A depth camera looks backwards out of a cleaning robot through a slot in the moulded body, and the slot needs a pane that passes infrared and keeps splashes out. The slot is 122 by 40 mm with 18 mm corner radii in a 5 mm wall; a rubber ring lines it, 2.5 mm thick at the sides, with a lip that supports the pane 3 mm below the outer surface. The camera's face, 90 by 25 mm, lies against the pane from behind and is bonded to it. Loads are only knocks and wiping; 400 panes a year.

The pane should lie flush, so that dirt has no ledge, and the lip's depth then asks for 3 mm sheet. Dark acrylic that passes infrared hides the camera and lets it see.

Unsqueezed, the ring would leave an opening of 117 by 35 mm. I make the pane 118 by 36 mm, so the rubber is squeezed by 0.5 mm all round and seals without glue in the slot. The corners have a radius of 16 mm, concentric with the slot's, which keeps the squeeze even round the bends.

The camera is covered with 14 mm to spare at each end and 5.5 mm above and below. There are no holes: the bond to the camera holds the pane from behind. A flat outline like this is laser cut, which leaves a smooth edge for the rubber and needs no tool.

The part in CadQuery (millimetres):

```python
"""Rear window."""

import cadquery as cq

SLOT = (122, 40)
PANE = 3
PANE_SEAL, PANE_SQUEEZE = 2.5, 0.5  # rubber between the rear pane and its slot

inset = PANE_SEAL - PANE_SQUEEZE

result = (
    cq.Workplane("XY")
    .rect(SLOT[0] - 2 * inset, SLOT[1] - 2 * inset)
    .extrude(-PANE)
    .edges("|Z")
    .fillet(SLOT[1] / 2 - 2 - inset)
)
```
